Between a swivel at the wearer's chest and the adjuster of a hand strap, a short flexible link must carry its half of a 30 kg box, 147 N. Taking the swivel's lower bar as datum, that bar is 4 mm thick with 27 mm of straight length, and the adjuster's fixed bar, 3.2 mm wide and 4.4 mm thick in a 26 mm slot, hangs about 125 mm below it. The link swings with every step, is never taken apart by the wearer, and works in dry dust; the yearly need is 400.

Both ends are permanent, so each is a sewn loop and no buckle is needed. The link is a single strip of polyester webbing 1 mm thick, laser-cut so that its edges are sealed.

It is 25 mm wide at the adjuster and narrows to 24 mm at the swivel. There the bar is straight for 27 mm, so the strip has 1.5 mm to spare on each side before it would ride up a corner and load one edge first.

At the adjuster the strip lies back on itself for 50 mm from the bar's far face, which leaves about one and a half strap widths for the seam. At the swivel the lap ends 42 mm from the bar. Some 35 mm of single webbing remains between the laps, so the link still bends freely. That single layer carries 147 / 24 = 6 MPa.

The model, in CadQuery:

```python
"""Load hanger: the axis of the swivel's lower bar is z, and x runs down to the adjuster."""

import math
import cadquery as cq

WEB_T = 1
WEBBING = 25
LAP = 1.5
PLY_GAP = 0.2
LOAD_Y = 3
SWIVEL_LOOP = [(42, 1.6, 0), (-2.5, -3.5, 2.5), (-2.5, 3, 2.5)]
ADJUSTER_X = 130
ADJUSTER_SLOT = 6
BAR = 3.2


def polar(r, angle, centre=(0, 0)):
    return centre[0] + r * math.cos(math.radians(angle)), centre[1] + r * math.sin(math.radians(angle))


def slope(a, b):
    return math.degrees(math.atan2(b[1] - a[1], b[0] - a[0]))


def corner(before, at, after):
    """The arc that rounds the corner (x, y, radius): its centre, radius (negative if it turns clockwise), first angle and sweep."""
    first, second = slope(before, at), slope(at, after)
    sweep = (second - first + 180) % 360 - 180
    r = math.copysign(at[2], sweep)
    start = polar(-r * math.tan(math.radians(sweep / 2)), first, at)
    return polar(r, first + 90, start), r, first - 90, sweep


def strip(rows, t, width):
    """Cloth of thickness t along rows (x, y, bend radius), bent about lines along z."""
    arcs = [corner(*rows[k - 1:k + 2]) for k in range(1, len(rows) - 1)]
    first_side = slope(rows[0], rows[1]) - 90
    last_side = slope(rows[-2], rows[-1]) - 90

    profile = cq.Workplane("XY").moveTo(*polar(t / 2, first_side, rows[0]))
    for centre, r, first, sweep in arcs:
        start, middle, end = [polar(r + t / 2, first + f * sweep, centre) for f in (0, 0.5, 1)]
        profile = profile.lineTo(*start).threePointArc(middle, end)
    profile = profile.lineTo(*polar(t / 2, last_side, rows[-1])).lineTo(*polar(-t / 2, last_side, rows[-1]))
    for centre, r, first, sweep in reversed(arcs):
        start, middle, end = [polar(r - t / 2, first + f * sweep, centre) for f in (1, 0.5, 0)]
        profile = profile.lineTo(*start).threePointArc(middle, end)
    return profile.lineTo(*polar(-t / 2, first_side, rows[0])).close().extrude(width / 2, both=True)


t = WEB_T
ply = t + PLY_GAP
top = 4 * t + 2 * PLY_GAP + t
length = BAR + 3 * BAR + LAP * WEBBING
end_x = ADJUSTER_X - ADJUSTER_SLOT / 2
bend = 1.5 * t

# The end goes round the adjuster's bar and lies back on the strap, sewn down
LOAD_HANGER = [
    (end_x - length, LOAD_Y + ply, 0),
    (end_x - BAR - t - top, LOAD_Y + ply, bend),
    (end_x - BAR - t, LOAD_Y + top, bend),
    (end_x + t / 2, LOAD_Y + top, bend),
    (end_x + t / 2, LOAD_Y, bend),
    *SWIVEL_LOOP[::-1],
]

# The long flat narrows by 1 mm towards the swivel, and the loop there keeps the narrow width
wide, narrow = WEBBING / 2, (WEBBING - 1) / 2
taper_from = end_x + t / 2 - bend
taper_to = SWIVEL_LOOP[-1][0] + SWIVEL_LOOP[-1][2]

taper = (
    cq.Workplane("XZ", origin=(0, LOAD_Y + ply / 2, 0))
    .polyline([
        (-5, narrow), (taper_to, narrow), (taper_from, wide),
        (taper_from, wide + 1), (-5, wide + 1),
    ])
    .close()
    .extrude(10)
)
loop_side = (
    cq.Workplane("XZ", origin=(0, LOAD_Y - ply / 2, 0))
    .polyline([(-5, narrow), (45, narrow), (45, wide + 1), (-5, wide + 1)])
    .close()
    .extrude(10)
)
trim = taper.union(loop_side)

result = strip(LOAD_HANGER, t, WEBBING).cut(trim).cut(trim.mirror("XY"))
```
